A pool robot's handle carries one of these at each end, to lift the handle and steady the robot in the water; about 5 N of net lift is wanted from each. It sits in a cradle with room for 116 mm across, 80 mm in height and 137.5 mm along the handle's bar, and the owner can slide it outward by 25 mm, where it must stop. The socket of the bar, 38 mm across, juts 28 mm into the cradle's inner end near its floor, and two screw heads stand 3.5 mm out from the socket's end. A foam pad, 18 x 20 x 12 mm, lies on that floor and should hold the float by friction. It has to keep its shape 4 m down, at 40 kPa, in sun and chlorine. We need 40,000 a year.

A sealed hollow body gives the most lift for its plastic, and blowing it in HDPE leaves only a 14 mm neck to close.

Without its neck and the ridge below, it is 132 mm long, 114 mm wide and 71 mm high, with a flat base and a rounded crown. That is about 0.69 litre, or 6.8 N, less 1.3 N for its own weight: some 5.5 N. The wall is 3 mm. A flat end 71 mm high, taken as hinged at its edges, sees about 12 MPa at 40 kPa, roughly half of yield. The real end is smaller than that rectangle, but creep has to be tested. Plain HDPE turns brittle in the sun, so the grade must be UV-stabilised.

A pocket in the inner end clears the bar's socket, and the slope at the foot of its end wall rides onto the foam pad without catching. A ridge under the base, 4 mm high, meets the cradle's cover after 25 mm. Dimples hollow the crown at both ends, and it has two small nicks.

The part in build123d (millimetres):

```python
"""Float. x runs across it, y up from the handle's pivots, and z outward along the handle's bar from the bar's middle.

The cradle's floor is at y = 172.5, and its inner end at z = 70.5."""

import math
from build123d import *

DRAFT = 0.7
ARM_SPLIT = 194
ARM_OUT = 208
CRADLE_IN, CRADLE_FOOT = 68, 170
FLOAT = [(17, 181, 12), (60, 225, 7), (46, 239, 20), (0, 260, 80)]
FLOAT_IN, FLOAT_WIDEST, FLOAT_TRAVEL, NECK_D = 76, 225, 25, 14
FLOAT_WALL = 3
FLOAT_NICK_X, FLOAT_NICK_Z, FLOAT_PIP_Y = 12, 166, 217
BAR_Y = 193
SOCKET_FLOOR = 96


def slope(degrees):
    return math.tan(math.radians(degrees))


def outline(corners, inset=0.0):
    """A closed wire through corners (x, y) or (x, y, radius), anticlockwise, moved in by inset."""
    spots, bends, edges = [Vector(c[0], c[1]) for c in corners], [], []
    for k, corner in enumerate(corners):
        come, go = (spots[k] - spots[k - 1]).normalized(), (spots[(k + 1) % len(spots)] - spots[k]).normalized()
        turn = math.atan2(come.cross(go).Z, come.dot(go))
        inward, hand, widen = Vector(-(come + go).Y, (come + go).X).normalized(), math.copysign(1, turn), 1 / math.cos(turn / 2)
        radius = max(corner[2] - hand * inset, 0.3) if len(corner) > 2 and corner[2] else 0
        tip, reach = spots[k] + inward * inset * widen, radius * math.tan(abs(turn) / 2)
        bends.append((tip - come * reach, tip + inward * hand * radius * (widen - 1), tip + go * reach))
    for bend, following in zip(bends, bends[1:] + bends[:1]):
        if (bend[2] - bend[0]).length > 1e-6:
            edges.append(Edge.make_three_point_arc(*bend))
        if (following[0] - bend[2]).length > 1e-6:
            edges.append(Edge.make_line(bend[2], following[0]))
    return Wire(edges)


def rect(x0, x1, y0, y1, radius=0):
    (x0, x1), (y0, y1) = sorted((x0, x1)), sorted((y0, y1))
    return [(x0, y0, radius), (x1, y0, radius), (x1, y1, radius), (x0, y1, radius)]


def mirrored(half):
    """The corners of a symmetric outline from those of its right half, listed upward."""
    return [*half, *((-c[0], *c[1:]) for c in reversed(half) if c[0])]


def prism(corners, z0, z1, draft=DRAFT, inset=0.0, on=Plane.XY):
    """An outline extruded from z0 to z1, growing smaller by the draft."""
    if z1 < z0:
        corners = [(c[0], -c[1], *c[2:]) for c in reversed(corners)]
    face, way = Face(outline(corners, inset)), Vector(0, 0, abs(z1 - z0))
    solid = Solid.extrude_taper(face, way, draft) if draft else Solid.extrude(face, way)
    return on.location * Location((0, 0, z0), (180 * (z1 < z0), 0, 0)) * solid


def stack(levels, smooth=False, on=Plane.XY):
    """A loft through levels (corners, inset, z)."""
    return on.location * Solid.make_loft([Pos(0, 0, z) * outline(corners, inset) for corners, inset, z in levels], ruled=not smooth)


def turned(profile, x=0, y=0, on=Plane.XY):
    """A profile (radius, z) or (radius, z, corner radius), turned about the z through x, y."""
    return on.location * Pos(x, y) * Solid.revolve(Plane.XZ.location * Face(outline(profile)), 360, Axis.Z)


def post(x, y, z0, z1, d, draft=DRAFT, on=Plane.XY, lead=0):
    """A round boss or hole, d across at z0, growing smaller toward z1; lead chamfers the mouth of a hole."""
    mouth = [(d / 2 + lead, z0), (d / 2, z0 + math.copysign(lead, z1 - z0))] if lead else [(d / 2, z0)]
    return turned([(0, z0), *mouth, (d / 2 - abs(z1 - z0) * slope(draft), z1), (0, z1)], x, y, on)


def cut(*tools):
    add(list(tools), mode=Mode.SUBTRACT)


def float_body(wall=0.0):
    section, inner, outer = mirrored(FLOAT), FLOAT_IN + wall, ARM_OUT - wall
    r = 4 - wall
    body = stack([(section, wall + r, inner), (section, wall + 0.3 * r, inner + 0.3 * r), (section, wall, inner + r), (section, wall, outer - r), (section, wall + 0.3 * r, outer - 0.3 * r), (section, wall + r, outer)])
    dimples = [Pos(0, 272, z) * Solid.make_sphere(28 + wall) for z in (FLOAT_IN + 7, ARM_OUT - 7)]
    ridge = prism(rect(ARM_SPLIT - FLOAT_TRAVEL - 14, ARM_SPLIT - FLOAT_TRAVEL, -9, 9, 3), FLOAT[0][1] + 3, FLOAT[0][1] - 4 + wall, 3 + 5 * wall, 0.65 * wall, Plane.ZX)  # stop
    # A pocket clears the crossbar's socket, and its ramp rides onto the friction pad
    across = mirrored([(50, CRADLE_FOOT), (50, BAR_Y + 7), (19.5, BAR_Y + 7, 4), (12, BAR_Y + 21, 10)])
    ramp = [(CRADLE_FOOT, CRADLE_IN), (BAR_Y + 30, CRADLE_IN), (BAR_Y + 30, SOCKET_FLOOR + 6), (BAR_Y - 7, SOCKET_FLOOR + 8, 4), (CRADLE_FOOT, SOCKET_FLOOR + 20)]
    pocket = prism(across, CRADLE_IN, ARM_SPLIT, 0, -wall) & prism(ramp, -60, 60, 0, -wall, Plane.YZ)
    pocket = pocket.fillet(3 + wall, [edge for edge in pocket.edges() if edge.bounding_box().min.Z > SOCKET_FLOOR and edge.bounding_box().min.Y > BAR_Y + 6])
    return body.cut(*dimples, pocket) + ridge + post(0, FLOAT_WIDEST, inner + 0.1, FLOAT_IN - 4 - bool(wall), NECK_D - 2 * wall, 0, lead=0.6 * wall)


def float_outside():
    """The body with the two nicks on its crown and the pip on its end."""
    nicks = [prism(rect(FLOAT_NICK_Z - 1, FLOAT_NICK_Z + 1, x - 4, x + 4), 260, 240, 1, 0, Plane.ZX) - float_body(0.4) for x in (-FLOAT_NICK_X, FLOAT_NICK_X)]
    return float_body().cut(*nicks) + post(0, FLOAT_PIP_Y, ARM_OUT - 0.2, ARM_OUT + 0.4, 4.4, 60)


with BuildPart() as hollow:
    add(float_outside())
    cut(float_body(FLOAT_WALL))

result = hollow.part
```
